We need 120 short exhaust pipes a year, two for each survey drone, to lead hot gas from the top of a cylinder out of the cowl and away to the side. The datum is the centre of the flange's lower face, where the pipe starts upright, flush with that face and welded into a 19.2 mm bore above a 17 mm port. On the pipe's axis the cowl's skin lies 20 to 30 mm higher, with an opening that leaves 14 mm to each side of the pipe's axis. The engine rocks up to 4 mm on its mounts, and the pipe must not touch the cowl. The pipe reaches about 300 °C, with gas at 0.1 bar inside.

Stainless steel 304 stands the heat and welds to the flange. I take 19 x 1 mm tube: its 17 mm bore carries the port on without a step, and its outside leaves 14 - 9.5 = 4.5 mm to the cowl, just more than the engine's 4 mm of rocking.

That gap holds only while the pipe runs straight up, so the first 42 mm are straight. On the axis they take it at least 12 mm past the skin before it turns. One bend of 47° on a 45 mm radius, about 2.4 diameters, then points the gas outward, and a 32 mm straight end guides it clear. The mouth's centre ends 38 mm outboard of the port and 97 mm above it.

With a single bend in one plane, the same pipe serves both cylinders when turned round. It needs only a cut length and one bending former.

The part in OpenSCAD (millimetres):

```openscad
// Exhaust pipe.

$fn = 96;

PIPE_D = 19;
PIPE_WALL = 1;
PIPE_RISE = 42;
PIPE_R = 45;
PIPE_ANGLE = 47;
PIPE_END = 32;
PIPE_KNEE = [PIPE_R * (1 - cos(PIPE_ANGLE)), PIPE_RISE + PIPE_R * sin(PIPE_ANGLE)];

BEND_STEPS = 24;
eps = 0.01;

// A solid rod along the pipe's centre line, with both ends lengthened by extra.
module rod(r, extra = 0) {
    // Each station is [x, z, lean from vertical].
    stations = [
        [0, -extra, 0],
        for (i = [0 : BEND_STEPS])
            let (a = PIPE_ANGLE * i / BEND_STEPS)
            [PIPE_R * (1 - cos(a)), PIPE_RISE + PIPE_R * sin(a), a],
        [PIPE_KNEE[0] + (PIPE_END + extra) * sin(PIPE_ANGLE),
         PIPE_KNEE[1] + (PIPE_END + extra) * cos(PIPE_ANGLE),
         PIPE_ANGLE]
    ];
    n = $fn;
    last = len(stations) - 1;

    polyhedron(
        points = [
            for (s = stations, i = [0 : n - 1])
                let (t = 360 * i / n)
                [s[0] + r * cos(t) * cos(s[2]),
                 r * sin(t),
                 s[1] - r * cos(t) * sin(s[2])]
        ],
        faces = [
            [for (i = [0 : n - 1]) i],
            for (k = [0 : last - 1], i = [0 : n - 1])
                let (j = (i + 1) % n)
                [k * n + i, (k + 1) * n + i, (k + 1) * n + j, k * n + j],
            [for (i = [n - 1 : -1 : 0]) last * n + i]
        ],
        convexity = 4
    );
}

module exhaust_pipe() {
    difference() {
        rod(PIPE_D / 2);
        rod(PIPE_D / 2 - PIPE_WALL, eps);
    }
}

exhaust_pipe();
```
